Our crawler's wheel axles and camera spindle work in grit, and are made of soft stainless and aluminium. Their pressure seals would soon wear a groove in them. We need a renewable running surface that fits all five shafts of a crawler, 1,000 a year.

Measured from the bearing's outer face, there are 7 mm up to a 30 mm collar on the shaft. The shaft is ground to 20.006 mm. The bearing's inner ring is 23.8 mm across. The seal is for a 25 mm track, and its lips, 24.7 mm when free, run at about 3.2 and 5.5 mm. The shaft, with this part already on it, is pushed into the fitted seal bearing end first. Speed is up to 64 rpm. Gas at 1 bar must not creep along the shaft underneath. A workshop should be able to change a worn one without harming the shaft.

Grit held under a lip cuts a soft track, so I choose 420 stainless, which hardens and still resists sewage. The ring is turned and hardened. Then its bore is ground, and its track is plunge-ground, since a spiral lead left by turning would pump gas past the lips.

The bore is 20.03 mm, a sliding fit on the shaft. Retaining compound fills the 0.02 mm gap, so it both holds the ring and closes the leak path. It must be a medium-strength grade, made for parts that come apart again. Warmth of about 100 °C softens it, and a worn ring can be clamped by its track, twisted loose and drawn off. The 250 °C that strong grades need would spoil the temper of the aluminium spindle. A press fit would hold too, but it would risk scoring the shaft each time.

The ring fills the 7 mm between bearing and collar. At the bearing end it starts at 23 mm, below the free lip, and climbs to 25 mm in 1.8 mm. That leads the lips up without folding them, and leaves full diameter under both. The wall is 2.5 mm.

The part in build123d (millimetres):

```python
"""Seal sleeve. The seals' track on wheel axles and spindle. Retaining compound holds and seals its F7 bore; a worn one is warmed and drawn off"""

import math
from build123d import *

C3 = -0.3
BEARINGS = {"6804": (20, 32, 7, 23.8), "6801": (12, 21, 5, 14.9), "6902": (15, 28, 7, 19.2), "6201": (12, 32, 10, 18.4), "6001": (12, 28, 8, 17.1), "608": (8, 22, 7, 12.5)}
SLIDING_BORE = BEARINGS["6804"][0] + 0.03
TRACK_D = 25
TRACK_L = 7


def outline(points):
    """A face through corners (u, v); a third number rounds the corner or, if negative, chamfers it."""
    if sum(a[0] * b[1] - a[1] * b[0] for a, b in zip(points, points[1:] + points[:1])) < 0:
        points = points[::-1]
    corners = []
    for before, here, after in zip(points[-1:] + points, points, points[1:] + points[:1]):
        p, size = Vector(*here[:2]), here[2] if len(here) > 2 else 0
        a, b = (Vector(*before[:2]) - p).normalized(), (Vector(*after[:2]) - p).normalized()
        half = math.radians(a.get_angle(b)) / 2
        back = size / math.tan(half) if size > 0 else -size
        middle = [p + (a + b).normalized() * (size / math.sin(half) - size)] if size > 0 else []
        corners.append([p + a * back, *middle, p + b * back] if size else [p])
    edges = []
    for corner, following in zip(corners, corners[1:] + corners[:1]):
        if len(corner) > 1:
            edges.append(Edge.make_three_point_arc(*corner) if len(corner) == 3 else Edge.make_line(*corner))
        if (following[0] - corner[-1]).length > 1e-6:
            edges.append(Edge.make_line(corner[-1], following[0]))
    return Face(Wire(edges))


def turned(profile, place=Location()):
    """Revolves a closed profile of (diameter, z, corner) about the z of place."""
    section = place * (Plane.XZ * outline([(p[0] / 2, *p[1:]) for p in profile]))
    revolve(section, Axis.Z.located(place))


def track_start(z):
    """Profile points from a bearing's inner ring at z up the ramp that leads the seal's lips onto their track."""
    return [(TRACK_D - 2, z), (TRACK_D, z + 1.8)]


with BuildPart() as sleeve:
    turned([(SLIDING_BORE, 0, C3), *track_start(0), (TRACK_D, TRACK_L, C3), (SLIDING_BORE, TRACK_L, C3)])

result = sleeve.part
```
